Cross wall inside a welded box beam that carries a hanging robot arm.

- The beam's inside is 400 mm wide and 366 mm high. Floor and lid are 12 mm thick, the side webs 10 mm.
- Two of these walls flank the arm's seat, 150 mm either side of mid-span. The other four stand in line with the faces of the columns.
- They keep the box from racking when the arm's tilting moment, 4,000 N m at its seat, twists the beam. Take the whole torque on one wall.
- The wall is welded to floor and webs from inside before the lid closes the box. Weld beads run along the beam's inner corners.
- No cable or pipe passes through.
- Needed: 360 a year.

A racking box loads its cross wall in shear. The shear flow is 4,000,000 / (2 x 400 x 366) = 13.7 N/mm, so strength is no issue and a plain plate will do. I cut it from 12 mm S235, the same thickness as the beam's floor, which suits the fillet welds.

The outline is the full 400 x 366 mm, so that the plate also sets the webs square and apart while the beam is put together. Its corners are rounded to 30 mm and so stay clear of the long weld beads.

A 160 mm hole in the middle saves 1.9 kg and lets air pass between the cells during welding. Beside the hole 206 mm of height remains: 13.7 x 366 / (206 x 12) = 2.0 MPa. The part needs no drilling, bending or machining.

CAD program (OpenSCAD, mm):

```openscad
// Diaphragm.

$fn = 192;

eps = 0.1;

COLUMN = 420;
// a box of four wide flats: floor, lid and two webs
BEAM_HIGH = 390;
BEAM_WALL = 12;
BEAM_WEB = 10;
BEAM_INSIDE = COLUMN - 2 * BEAM_WEB;
DIAPHRAGM = [BEAM_INSIDE, BEAM_HIGH - 2 * BEAM_WALL];
DIAPHRAGM_CORNER = 30;
DIAPHRAGM_HOLE = 160;

module oblong(size, r) {
    offset(r = r)
        offset(delta = -r)
            square(size, center = true);
}

module cut_plate(size, r, thick, opening) {
    difference() {
        linear_extrude(height = thick)
            oblong(size, r);
        translate([0, 0, -eps])
            cylinder(h = thick + 2 * eps, d = opening);
    }
}

cut_plate(DIAPHRAGM, DIAPHRAGM_CORNER, BEAM_WALL, opening = DIAPHRAGM_HOLE);
```
